We need the middle gear of a three-gear train that carries a wrist drive along the inside of a robot's fork. Its two neighbours have module 1.5, 54 teeth and a 20 degree pressure angle; their centres lie 81 mm to either side, and the train's ratio is 1:1. Measured from the pocket's floor, their teeth run from 3 to 15 mm. The pocket is 89 mm wide and its cover lies at 17 mm.

The gear runs on a fixed pin through a ball bearing, 15 x 32 x 9. The pin's 19 mm shoulder ends 6 mm above the floor, and the bearing sits on it.

Peak torque is 16 N m, in both directions, at up to 1,900 rpm, in grease. Centres are fixed, so the mesh needs its play from the teeth. Forty a year.

The neighbours' teeth and the 81 mm centres settle this gear's: module 1.5, and 2 x 81 / 1.5 - 54 = 54 of them. The ratio has no say, since an idler's count drops out of it. The peak tooth force is 16 / 0.0405, about 400 N. On a 12 mm face that gives roughly 55 MPa at the root, and an idler's teeth bend both ways at every turn. I take 16MnCr5, turned and then hobbed, which can be case-hardened for wear.

The 12 mm width also holds the bearing. Its seat is 9 mm deep and a light press fit at 31.99 mm. The remaining 3 mm form a shoulder with a 27 mm bore, which backs the outer ring by 2 mm all round and clears the pin's 19 mm collar. The bearing therefore lands on the pin's shoulder with the gear level with its neighbours.

Each tooth is thinned by 0.06 mm, so a mesh has 0.12 mm of play on fixed centres. The tips, at just under 84 mm, clear the pocket by 2.5 mm.

The model, in CadQuery:

```python
"""Idler gear. z = 0 is its lower face, 3 mm above the pocket's floor; z runs toward the cover."""

import math
import cadquery as cq

LEAD = 0.5  # lead-in chamfer
RACE_FIT = 0.011  # off the bore that holds the bearing, for a light press fit
BACKLASH = 0.04  # in modules, off each tooth of the spur gears on fixed centres
TRAIN_MODULE = 1.5
TRAIN_TEETH = 54
TRAIN_WIDTH = 12


def polar(r, angle):
    return (r * math.cos(math.radians(angle)), r * math.sin(math.radians(angle)))


def flank(module, count, backlash):
    """One side of an involute tooth as (radius, half angle), from the root to the tip."""
    pitch = module * count / 2
    base, root, tip = pitch * math.cos(math.radians(20)), pitch - 1.25 * module, pitch + module
    roll = lambda r: math.tan(math.acos(base / r)) - math.acos(base / r)
    half = lambda r: math.degrees((math.pi * module / 2 - backlash) / (2 * pitch) + roll(pitch) - roll(r))
    return [(r, half(r)) for r in (root + (tip - root) * k for k in (0, 0.05, 0.2, 0.45, 0.75, 1))]


def teeth(module, count, width):
    """The gaps of a spur gear about z; a tooth points along +x."""
    side = flank(module, count, round(BACKLASH * module, 2))
    step = 360 / count
    near = [polar(r, h) for r, h in side]
    far = [polar(r, step - h) for r, h in reversed(side)]
    gap = (
        cq.Workplane("XY")
        .moveTo(*near[0])
        .spline(near[1:], includeCurrent=True)
        .lineTo(*polar(side[-1][0] + module, step / 2))
        .lineTo(*far[0])
        .spline(far[1:], includeCurrent=True)
        .close()
        .extrude(width)
        .val()
    )
    return cq.Workplane("XY").polarArray(0, 0, 360, count).eachpoint(lambda loc: gap.moved(loc))


def tip_d(module, count):
    return module * (count + 2) - 0.04


tip_r = tip_d(TRAIN_MODULE, TRAIN_TEETH) / 2
bore_r = 27 / 2
race_r = (32 - RACE_FIT) / 2

blank = (
    cq.Workplane("XZ")
    .polyline([
        (tip_r - LEAD, 0),
        (tip_r, LEAD),
        (tip_r, TRAIN_WIDTH - LEAD),
        (tip_r - LEAD, TRAIN_WIDTH),
        (race_r + LEAD, TRAIN_WIDTH),
        (race_r, TRAIN_WIDTH - LEAD),
        (race_r, 3),
        (bore_r + LEAD, 3),
        (bore_r, 3 - LEAD),
        (bore_r, LEAD),
        (bore_r + LEAD, 0),
    ])
    .close()
    .revolve(360, (0, 0, 0), (0, 1, 0))
)

result = blank.cut(teeth(TRAIN_MODULE, TRAIN_TEETH, TRAIN_WIDTH))
```
